Turning this shaft sets a pipette's volume, and pushing it drives the pistons. Heights run from its lower end, which rests on a 3 mm push rod. An acetal nut, M8 x 1.25 and 16 mm long, starts at 26.5 mm when the dial reads 100 µl. Nine turns lower the shaft through it to 10 µl, and solid stops must come half a turn beyond each reading. A counter ring stays in place from 0.1 to 7 mm while the shaft slides down 15.5 mm through it and turns it; its bore is 6.16 mm with a flat 2.26 mm from the axis, and just above it the space is free. On top goes a knob with a 6.06 mm bore, 9 mm deep, whose flat lies 2.23 mm from the axis; an M2.5 screw enters 6.3 mm. The thumb pushes with up to 40 N. The handle stays dry, and 20,000 shafts are made a year.

Brass C360 turns cleanly and runs well, greased, in an acetal nut. The lower stop is a 10 mm collar on the shaft; the upper is the knob's lower face, level with the thread's end. The nut needs 16 mm and the dial ten turns of 1.25 mm, so they stand 28.5 mm apart. A relief 6.3 mm across and 2 mm long lets the threading tool run out at the collar.

The shank is 6 mm across. Its lower flat is 24 mm long, because the shaft slides 15.5 mm through a ring that ends at 7 mm: 22.5 mm, plus some spare. A second flat, 8 mm long, turns the knob. Both lie on the same side, 2.2 mm from the axis, and are milled in one holding. The top is tapped M2.5, 7.5 mm deep.

The model, in build123d:

```python
"""Spindle."""

from build123d import *

THREAD_D, LEAD, TURNS, OVERRUN = 8, 1.25, 9, 0.5  # the dial's stops lie half a turn past 10 and 100 ul
STOP_X = 190
NUT_H, NUT_NECK, SPINDLE_X, SHANK_D, FLAT, SPIGOT_L = 9.5, 6.5, 154, 6, 2.2, 9
NUT_X, KNOB_X = STOP_X - NUT_H, STOP_X + NUT_NECK + (TURNS + OVERRUN) * LEAD
STOP_COLLAR_X = NUT_X - OVERRUN * LEAD
STOP_COLLAR_D, STOP_COLLAR_T, RELIEF_D, RELIEF_L = 10, 1.5, 6.3, 2
KEY_FLATS = (24, 8)
KNOB_SCREW_D, KNOB_SCREW_PITCH, SCREW_DEEP, DRILL_DEEP = 2.5, 0.45, 7.5, 9.6


def outline(points, plane=Plane.XY):
    clockwise = sum((b[0] - a[0]) * (b[1] + a[1]) for a, b in zip(points, [*points[1:], points[0]])) > 0
    with BuildSketch(plane) as sketch:
        Polygon(*(points[::-1] if clockwise else points), align=None)
    return sketch.sketch


def turned(points, mode=Mode.ADD):
    """Revolves (radius, z) about z."""
    return revolve(outline(points, Plane.XZ), Axis.Z, mode=mode)


CUT = Mode.SUBTRACT
UP = (Align.CENTER, Align.CENTER, Align.MIN)

nut, spigot, r = STOP_COLLAR_X - SPINDLE_X, KNOB_X - SPINDLE_X, SHANK_D / 2
top, collar, tap, drill = spigot + SPIGOT_L, STOP_COLLAR_D / 2, KNOB_SCREW_D / 2, (KNOB_SCREW_D - KNOB_SCREW_PITCH) / 2
with BuildPart() as spindle:
    turned([(0, 0), (r - 0.4, 0), (r, 0.4), (r, nut - STOP_COLLAR_T), (collar, nut - STOP_COLLAR_T), (collar, nut), (RELIEF_D / 2, nut),
            (RELIEF_D / 2, nut + RELIEF_L), (THREAD_D / 2, nut + RELIEF_L), (THREAD_D / 2, spigot - 0.8), (THREAD_D / 2 - 0.8, spigot),
            (r, spigot), (r, top - 0.3), (r - 0.3, top), (tap, top), (tap, top - SCREW_DEEP), (drill, top - SCREW_DEEP),
            (drill, top - DRILL_DEEP + 0.6 * drill), (0, top - DRILL_DEEP)])
    with Locations((FLAT + 1, 0, 0)):
        Box(2, SHANK_D, KEY_FLATS[0], align=UP, mode=CUT)
    with Locations((FLAT + 1, 0, top - KEY_FLATS[1])):
        Box(2, SHANK_D, KEY_FLATS[1], align=UP, mode=CUT)

result = spindle.part
```
